Between the gear and the motor of a robot joint, a plate has to centre the one on the other, keep grease out of the motor, and carry the rotor's front bearing under 160 N of thrust. With the gear's end face as zero and the motor side positive, the gear offers an 86 bore 2.8 deep, a 62.6 opening beyond it with room for a hub, and an O-ring about 90 across, and the motor casing begins at +3 with an 82 bore; 12 M4 screws on a 102 circle pass through all three. The shaft has a 37.5 head that ends at −9, a 35 mm track from −9 to −6 for a 35 x 42 x 4 seal, and a shoulder at −2 for a 30 x 42 x 7 bearing, while the motor's end winding, 52 to 76 across, reaches to +2 and needs 1 mm of air. Yearly need: 1,800.

Space is the problem: the winding reaches into the plate's own thickness. So the bearing sits in a central hub, and the winding lies in a groove round it, 50 to 78 across. The groove's floor is at +1, which leaves the 1 mm of air and a web 2.5 thick. The thrust bends that web with about 160 x 7 / (π x 50) = 7 N mm per mm of its inner edge, or 6 x 7 / 2.5² = 7 MPa.

6061-T6 is ample for this and turns well. Turning from both ends gives the two pilots: 85.96 across and 1.5 long into the gear, 81.96 and 2 long into the motor casing.

The flange between them is 3 thick and 110 across, with 12 clearance holes; its flat face closes the O-ring's groove. Seal and bearing share a hub, parted by a 2 mm lip with a 40 bore that stops both. The bearing's seat has 0.02 of play for retaining compound.

The part in CadQuery (millimetres):

```python
"""Large bearing plate. The gear's end face, zero in the brief, lies at z = 41 here; the motor side is +z."""

import cadquery as cq

FIT = 0.04  # play of a pilot in its bore
BOND = 0.02  # play of a seat that takes retaining compound
CLEARANCE = {2: 2.4, 2.5: 2.9, 3: 3.4, 4: 4.5, 5: 5.5, 6: 6.6, 8: 9}

spline_d, race_d, plate_z = 85, 110, 41
ring_circle, ring_screw, ring_screws = 102, 4, 12
casing_z, plate_pilot = 44, 82
seal_d, seal_width = 42, 4
front_d, front_width = 42, 7
stator_d, stator_bore, stator_z, winding = 80, 50, 48, 5
BRIM_PILOT, PLATE_PILOT = 1.5, 2  # bearing plate in flexspline, and in motor casing
WINDING_ROOM = 1
CHAMFER = 0.3

brim_bore = spline_d + 1
plate_end = casing_z + PLATE_PILOT
coil_in, coil_out = stator_bore + 2, stator_d - 4
front_bearing_z = plate_end - front_width
seal_z = front_bearing_z - 2 - seal_width
WINDING_GROOVE = (coil_in - 2 * WINDING_ROOM, coil_out + 2 * WINDING_ROOM, stator_z - winding - WINDING_ROOM)  # in the large bearing plate: bore, diameter, floor

hub, face, seal_end, web = seal_d + 3, plate_z - BRIM_PILOT, seal_z + seal_width, front_d - 2
seal_r, hub_r = seal_d / 2, hub / 2
brim_r = (brim_bore - FIT) / 2
pilot_r = (plate_pilot - FIT) / 2
seat_r = (front_d + BOND) / 2

part = (
    cq.Workplane("XZ")
    .polyline([
        (seal_r, seal_z + CHAMFER), (seal_r + CHAMFER, seal_z),
        (hub_r - CHAMFER, seal_z), (hub_r, seal_z + CHAMFER),
        (hub_r, face),
        (brim_r - CHAMFER, face), (brim_r, face + CHAMFER),
        (brim_r, plate_z), (race_d / 2, plate_z),
        (race_d / 2, casing_z), (pilot_r, casing_z),
        (pilot_r, plate_end - CHAMFER), (pilot_r - CHAMFER, plate_end),
        (seat_r + CHAMFER, plate_end), (seat_r, plate_end - CHAMFER),
        (seat_r, front_bearing_z), (web / 2, front_bearing_z),
        (web / 2, seal_end), (seal_r, seal_end),
    ])
    .close()
    .revolve(360, (0, 0, 0), (0, 1, 0))
)

groove_bore, groove_d, groove_z = WINDING_GROOVE
part = part.cut(
    cq.Workplane("XY", origin=(0, 0, groove_z))
    .circle(groove_d / 2)
    .circle(groove_bore / 2)
    .extrude(plate_end - groove_z)
)

part = part.cut(
    cq.Workplane("XY", origin=(0, 0, plate_z))
    .polarArray(ring_circle / 2, 180 / ring_screws, 360, ring_screws)
    .circle(CLEARANCE[ring_screw] / 2)
    .extrude(casing_z - plate_z)
)

result = part
```
